A drone's video transmitter gives off up to 10 W and is pressed down on a flat aluminium heat sink, 30 x 30 mm. Something must carry the heat across the joint.

Requirements, measured from the sink's centre:

- Buyers fit boards with screws on one of three squares: 20 mm or 25.5 mm with M2, 30.5 mm with M3. One piece must suit all three without being cut.
- The board's underside is uneven by a few tenths of a millimetre.
- The temperature drop across the piece should stay below 10 K.
- It must stay on the sink when the transmitter is changed, and survive vibration.
- 1,000 a year.

An uneven board needs a soft filler, so this is ceramic-filled silicone sheet with an adhesive back, cut on a steel-rule die. It is 1 mm thick, enough to take up a few tenths when pressed.

The outline is a 26 mm square with its corners cut off. The nearest screws are those of the 20 mm square, 14.1 mm from the centre along the diagonal. The cut corners lie at 12.4 mm, which leaves about 0.8 mm to an M2 shank. The two larger squares are farther out, so one shape serves all three without any holes.

The area is about 530 mm². With 3 W/m K the resistance is 0.001 / (3 x 0.00053) = 0.63 K/W, or about 6 K at 10 W when the whole face touches. The die has 1 mm corner radii.

CAD program (CadQuery, mm):

```python
"""Thermal pad."""

import cadquery as cq

THERMAL_PAD_HALF, THERMAL_PAD_T = [(4.5, -13), (13, -4.5), (13, 4.5), (4.5, 13)], 1  # it clears the screws of all three squares
THERMAL_PAD_R = 1


def both_sides(half):
    """Corners of an outline that is symmetric about x = 0."""
    return [*half, *[(-x, y) for x, y in reversed(half) if x]]


result = (
    cq.Workplane("XY")
    .polyline(both_sides(THERMAL_PAD_HALF))
    .close()
    .extrude(THERMAL_PAD_T)
    .edges("|Z")
    .fillet(THERMAL_PAD_R)
)
```
